The thin plastic body of a toy truck drops over four posts, and one of these locks it on each. Children take the body off often.

1. The post's tip is 4.2 mm in diameter, with a 1.1 mm cross hole whose middle is 1.6 mm above the shoulder that the body rests on.
2. The body is 0.6 to 1 mm thick there; it must stay trapped but needn't be squeezed.
3. It goes in and out sideways by hand, without a tool, and must not shake out in a crash.
4. When the truck is picked up by its body, up to 14 N may hang on one post.
5. Dry use, handled with bare fingers.
6. Each truck takes four: 200,000 a year.

A bent wire does all of this in one piece, and a forming machine makes it in one pass without waste. Spring steel lets it open again and again; it is blackened against rust.

The wire is 1 mm, to slide in the 1.1 mm hole. A straight leg of 18 mm goes through the post and ends 7 mm past its middle, so the body can't slip off at either side. The wire's underside is 1.1 mm above the shoulder, enough for the thickest body.

The wire then turns back in a loop of 2.8 mm radius, which is the spring and also the finger grip. The return arm has a wave that hugs the post over 90 degrees. To pass the post it must open by about 1.3 mm, and that snap keeps it in during a crash. Its end flares outward to guide it on.

The forming machine cuts both ends of the wire square, and such sharp edges can scratch a child's fingers. So the edges of both ends are rounded to a radius of 0.3 mm, by tumbling the bent clips before they are blackened.

CAD program (CadQuery, mm):

```python
"""Body clip. The origin is the middle of the leg's free end; the post's axis is parallel to z at x = 7, and its shoulder is at z = -1.6."""

from math import cos, radians, sin
import cadquery as cq


def polar(r, angle, at=(0, 0)):
    return at[0] + r * cos(radians(angle)), at[1] + r * sin(radians(angle))


POST_TIP = 4.2
CLIP_WIRE = 1


def wire_path(steps):
    """The centre line of a bent wire that starts at the origin along +x and bends toward +y. Steps: a length, or (angle, radius); a negative angle bends the other way."""
    at, heading, path = (0, 0), 0, cq.Workplane("XY")
    for step in steps:
        if isinstance(step, tuple):
            angle, r = step
            side = 90 if angle > 0 else -90
            centre = polar(r, heading + side, at)
            heading += angle
            at = polar(r, heading - side, centre)
            path = path.tangentArcPoint(at, relative=False)
        else:
            at = polar(step, heading, at)
            path = path.lineTo(*at)
    return path.wire()


def clip_steps():
    """An R-clip: a leg through the post, a loop, and a wave that snaps round the post."""
    loop, wave, hug, leg, slope, wrap = 2.8, 2, (POST_TIP + CLIP_WIRE) / 2, 7, 35, 45
    u, v = polar(wave, slope - 90, polar(hug + wave, 90 - wrap))
    run = (loop + loop * cos(radians(slope)) - v) / sin(radians(slope))
    straight = leg + u + run * cos(radians(slope)) + loop * sin(radians(slope))
    return straight, (180 + slope, loop), run, (-slope - wrap, wave), (2 * wrap, hug), (-wrap - 35, wave), 2.5


d = CLIP_WIRE
steps = clip_steps()

result = (
    cq.Workplane("YZ")
    .circle(d / 2)
    .sweep(wire_path(steps))
    .faces("%PLANE")
    .edges()
    .fillet(0.3)  # both ends, tumbled smooth for bare fingers
)
```
